- Passes the drive torque from a gearmotor's steel shaft to a moulded polypropylene wheel on a robotic mower.
- Shaft: 12 mm in diameter with one flat, 11 mm from flat to opposite side. From z = 0, where the flat begins, it runs 25 mm outward to its end.
- Wheel: a boss 30 mm across surrounds the shaft from z = 0 to 22. There a 3 mm web closes it, and a washer on the shaft's end holds the wheel on. The socket in the boss will be shaped to suit this piece, and needs at least 2 mm of wall.
- Torque: 4.5 N m peak, in both directions, with frequent reversals.
- Wet grass and rain reach it.
- The wheel comes off for service, so this piece must slide on the shaft.
- Two per mower, 60,000 a year.

The shaft's flat is only 6.6 mm wide. In one direction half of it works: 4,500 N mm on a lever of about 2.2 mm is 2,000 N, on 3.3 × 22 mm. That is 28 MPa on average and more at the edge, too much for polypropylene under reversals. A steel piece takes the flat and spreads the torque.

Outside it is a hexagon, 22 mm across flats and 22 long. Six faces share the load, which leaves less than 2 MPa on average on the plastic. Corners rounded to 1.2 mm spare the socket from notches.

The section is the same from end to end, so it can be pressed from powder round a core rod that forms the D-shaped bore, and needs no broaching or milling. The bore has 0.1 mm of clearance and slides on by hand. Zinc plating slows rust; the pores are sealed with resin first, or they would trap the plating bath and rust from within.

CAD program (FreeCAD, mm):

```python
"""Wheel hub. z runs outward from the mower's middle; the brief's z = 0 lies at z = 141 here."""

import math
import FreeCAD as App
import Part
from FreeCAD import Vector

SHAFT_D, SHAFT_FLAT, HUB_IN, HUB_OUT, HUB_HEX = 12, 11, 141, 163, 22


def ring(radius, count, start=0):
    return [polar(radius, start + 360 * k / count) for k in range(count)]


def polar(radius, degrees):
    return (radius * math.cos(math.radians(degrees)), radius * math.sin(math.radians(degrees)))


def dee(d, flat, z0, z1):
    """A shaft, or its hole, with a flat toward +x."""
    shaft = Part.makeCylinder(d / 2, z1 - z0, Vector(0, 0, z0))
    return shaft.cut(Part.makeBox(d, 2 * d, z1 - z0, Vector(flat - d / 2, -d, z0)))


def hub_hexagon(z0, z1):
    points = [Vector(x, y, z0) for x, y in ring(HUB_HEX / math.sqrt(3), 6)]
    prism = Part.Face(Part.makePolygon(points + points[:1])).extrude(Vector(0, 0, z1 - z0))
    corners = [e for e in prism.Edges if e.BoundBox.ZLength > 1]
    return prism.makeFillet(1.2, corners)


def hub_bore(z0, z1):
    return dee(SHAFT_D + 0.1, SHAFT_FLAT + 0.1, z0, z1)


hub = hub_hexagon(HUB_IN, HUB_OUT).cut(hub_bore(HUB_IN, HUB_OUT))

result = hub
Part.show(result)
```
